Each motor of a drone has a potted speed controller, 76 x 44 x 17 mm, that passes 43 A in hover and 100 A at peak and must shed its heat. It sits outside a pod's upright side wall, which is 68 mm high and 3.5 mm thick, and plugs in through a window 76 mm long and 42 mm high. A rotor above blows air straight down past the wall. Design the housing that holds, cools and shields the controller from spray and knocks; 600 are needed a year.

The housing should be the heat sink as well, because every joint between the two would cost cooling. So I mill it from one block of 6061-T6, 105 x 56 x 32 mm.

A pocket 82 x 50 x 18 mm takes the controller with 3 mm all round for potting, which carries heat and keeps water out. Only 3 mm of metal lies between pocket and fins. Eleven slots, 5 mm wide and 11 mm deep, leave fins 2 mm thick. They run upright, so the rotor's wash goes straight through them.

Four M3 screws at 94 x 44 mm pass outside the window. Their heads are sunk to 16 mm above the wall, which keeps the screws short. Further pockets between the screws take out 27 g. They open into the controller's pocket and widen the gap at its ends to 12 mm, so a block of closed-cell foam, 9 x 32 x 18 mm with its outer corners rounded, goes into each before potting. Otherwise the compound runs in and puts most of that weight back. The 5.5 mm pocket corners suit an ordinary end mill.

The part in build123d (millimetres):

```python
"""Controller case. Cover and heat sink of one speed controller. z points away from the pod."""

from build123d import *

CLEAR = {3: 3.4, 4: 4.5, 5: 5.5, 6: 6.6, 8: 9, 10: 11}  # clearance holes, ISO 273
SPOT = {3: 6.5, 4: 8, 5: 10}  # spot faces under cap screws
CASE_L, CASE_H, CASE_T, CASE_GRIP = 105, 56, 32, 16
CASE_POCKET = (82, 50, 18)
FIN_DEPTH, FIN_GAP, FIN_PITCH, FIN_GAPS = 11, 5, 7, 11
CASE_SCREWS = [(x, y) for x in (-47, 47) for y in (-22, 22)]


def at(point, z=(0, 0, 1), x=None):
    """A place with its z along a direction; a screw put there points the other way."""
    return Location(Plane(point, x_dir=x, z_dir=z))


Z = Vector(0, 0, 1)
CUT = Mode.SUBTRACT


def rod(points, along, d, length, mode=Mode.ADD):
    """Round bosses, or holes, that run from each point along a direction."""
    with Locations(*[at(p, along) for p in points]):
        Cylinder(d / 2, length, align=(Align.CENTER, Align.CENTER, Align.MIN), mode=mode)


def holes(points, along, d, depth):
    rod(points, along, d, depth, CUT)


def rounded(w, h, r, plane=Plane.XY):
    with BuildSketch(plane) as sketch:
        RectangleRounded(w, h, r)
    return sketch.sketch


with BuildPart() as part:
    extrude(rounded(CASE_L, CASE_H, 2), CASE_T)
    extrude(rounded(*CASE_POCKET[:2], 5.5), CASE_POCKET[2], mode=CUT)
    with Locations((0, 0, CASE_T - FIN_DEPTH / 2)), GridLocations(FIN_PITCH, 0, FIN_GAPS, 1):
        Box(FIN_GAP, CASE_H, FIN_DEPTH, mode=CUT)
    for s in (1, -1):  # pockets between the screws
        extrude(rounded(14, 32, 5.5, Plane((s * (CASE_L / 2 - 9.5), 0, 0))), CASE_POCKET[2], mode=CUT)
    holes(CASE_SCREWS, Z, CLEAR[3], CASE_T)
    holes([(x, y, CASE_GRIP) for x, y in CASE_SCREWS], Z, SPOT[3], CASE_T)

result = part.part
```
